- Covers the cables and the upward-looking camera behind a delivery robot's head.
- Datum: the head's flat back is y = 0, y rearward; x = 0 in the middle; z = 0 at the row of spacers, z up along the back. The head leans back 15 degrees.
- Fixing points: three spacers with M4 threads end at y 34, at x -42, 0 and 42.
- Camera shelf: 40 mm wide, reaching y 90 at z 114. The lens top is at y 67, z 140 and looks straight up over 120 degrees.
- Cable loops reach y 70.
- Crossbar below: flat top at z -53 for y 0, rising 7.5 degrees rearward.
- A flat lid, drawn to suit, closes the top; warm air from a computer leaves there.
- Load: a 50 N push from behind.
- Indoors, wiped clean. 3,000 a year.

The camera shelf sets the depth. Just below the shelf the housing reaches y 103. From there its rear wall leans forward, to y 97 at the height of the shelf's edge, which leaves about 5 mm behind that edge inside a wall of about 2.2 mm. Lower down only cables need room, so below a step it ends at y 85.

It is moulded in PC-ABS as a sleeve, open to the head, at the bottom and at the top. From 138 to 152 mm wide at the head it narrows to 70 to 80 mm at the tail, and this taper is also its draft. The lower edge follows the crossbar with a gap of about 2 mm. The top edge slopes up to the rear as a flat seat for the lid, below the lens's field of view.

Three pockets, 16 mm wide at their floor, run in from behind to the spacers. Their 2.5 mm floors rest on the spacer ends, so screws and a push at their height load the spacers directly. The front edge stops 0.8 mm short of the head. A push higher up also tips the housing about the row of spacers, with up to 7.4 N m for 50 N at the top of the rear wall, z 148; after 0.8 mm at most, the upper front edge rests on the head and takes its share.

The model, in FreeCAD:

```python
"""Rear housing. Here y = 0 lies 64 mm ahead of the head's back, and z = 0 lies 4 mm below the row of spacers."""

import math
import FreeCAD as App
import Part
from FreeCAD import Vector

THIN_WALL = 2.5
SEAM = 0.8
THIN_R = 1.2
HEAD_BACK = 64
HOUSING_SCREWS = [(-42, 4), (0, 4), (42, 4)]
SPACER_L = 30
HOUSING = [(69, -47.4, 35, 149, -36.2), (70, 32, 36, 149, 74), (76, 41, 40, 167, 95), (75, 108, 39, 152, 152)]  # half width and z at the head; half width, y and z at the tail
NECK_T = 4


def both_sides(front, back, r):
    """A closed wire that is symmetric about x = 0, from the corners of its +x half; the back corner is rounded."""
    a, b = (front - back).normalize(), Vector(-1, 0, 0)
    half = a.getAngle(b) / 2
    arc = [back + a * (r / math.tan(half)), back + (a + b).normalize() * (r / math.sin(half) - r), back + b * (r / math.tan(half))]
    other_front, *other_arc = [Vector(-p.x, p.y, p.z) for p in [front] + arc]
    curves = [
        Part.LineSegment(front, arc[0]),
        Part.Arc(*arc),
        Part.LineSegment(arc[2], other_arc[2]),
        Part.Arc(*reversed(other_arc)),
        Part.LineSegment(other_arc[0], other_front),
        Part.LineSegment(other_front, front),
    ]
    return Part.Wire([c.toShape() for c in curves])


APRON = HEAD_BACK + 0.3


def section_z(k, inset, y):
    """The height at y of the sloping plane that holds section k of the housing."""
    x0, z0, x1, y1, z1 = HOUSING[k]
    up = inset * (-1, 0.5, 0.9, 1)[k]
    return z0 + up + (z1 - z0) / (y1 - APRON) * (y - APRON)


def housing_form(inset):
    """The rear housing as a solid, moved in by inset; a room runs on past the open top, bottom and front."""
    wires = []
    for k, (x0, z0, x1, y1, z1) in enumerate(HOUSING):
        ahead = inset / 2
        narrow = (x0 - x1) / (y1 - APRON)
        y_front, y_back = APRON - ahead, y1 - inset
        front = Vector(x0 + ahead * narrow - 1.1 * inset, y_front, section_z(k, inset, y_front))
        back = Vector(x1 - 0.65 * inset, y_back, section_z(k, inset, y_back))
        wires.append(both_sides(front, back, 5 - inset))
    return Part.makeLoft(wires, True, True)


HOUSING_SEAT = HEAD_BACK + NECK_T + SPACER_L
HOUSING_RIM = HEAD_BACK + SEAM  # the seam leaves room for the gate's vestige
HOUSING_POCKET, POCKET_FLARE = 16, 2.4  # the screw pockets at their floor, and their draft
POCKET_END = 160


def pocket(p, floor, d):
    """A drafted screw pocket that opens backward from its floor."""
    return Part.makeCone(d / 2, (d + POCKET_FLARE) / 2, POCKET_END - floor, Vector(p[0], floor, p[1]), Vector(0, 1, 0))


def on_section(edge, k, inset):
    """Whether an edge lies along section k of the housing."""
    return all(abs(v.Z - section_z(k, inset, v.Y)) < 0.001 for v in edge.Vertexes)


def is_pocket_root(edge):
    """Whether an edge is where the wall around a screw pocket meets the housing's inside."""
    def on_wall(v, p):
        r = HOUSING_POCKET / 2 + THIN_WALL + POCKET_FLARE / 2 * (v.Y - HOUSING_SEAT) / (POCKET_END - HOUSING_SEAT)
        return v.Y > HOUSING_SEAT + 0.1 and abs(math.hypot(v.X - p[0], v.Z - p[1]) - r) < 0.01

    return any(all(on_wall(v, p) for v in edge.Vertexes) for p in HOUSING_SCREWS)


def is_pocket_floor(edge):
    """Whether an edge runs around the floor of a screw pocket."""
    def on_rim(v, p):
        return abs(v.Y - HOUSING_SEAT - THIN_WALL) < 0.01 and abs(math.hypot(v.X - p[0], v.Z - p[1]) - HOUSING_POCKET / 2) < 0.01

    return any(all(on_rim(v, p) for v in edge.Vertexes) for p in HOUSING_SCREWS)


def make_rear_housing():
    room = housing_form(THIN_WALL)
    for p in HOUSING_SCREWS:
        room = room.cut(pocket(p, HOUSING_SEAT, HOUSING_POCKET + 2 * THIN_WALL))
    housing = housing_form(0).cut(room)
    for p in HOUSING_SCREWS:
        housing = housing.cut(pocket(p, HOUSING_SEAT + THIN_WALL, HOUSING_POCKET))
        housing = housing.cut(Part.makeCylinder(4.5 / 2, 5, Vector(p[0], HOUSING_SEAT - 1, p[1]), Vector(0, 1, 0)))
    housing = housing.cut(Part.makeBox(200, 10, 300, Vector(-100, HOUSING_RIM - 10, -100)))
    creases = [e for e in housing.Edges if on_section(e, 1, 0) or on_section(e, 2, THIN_WALL)]
    housing = housing.makeFillet(THIN_R, creases)  # the two creases of the step
    roots = [e for e in housing.Edges if is_pocket_root(e) or is_pocket_floor(e)]
    return housing.makeFillet(THIN_R / 2, roots)  # roots of the screw pockets


result = make_rear_housing()
Part.show(result)
```
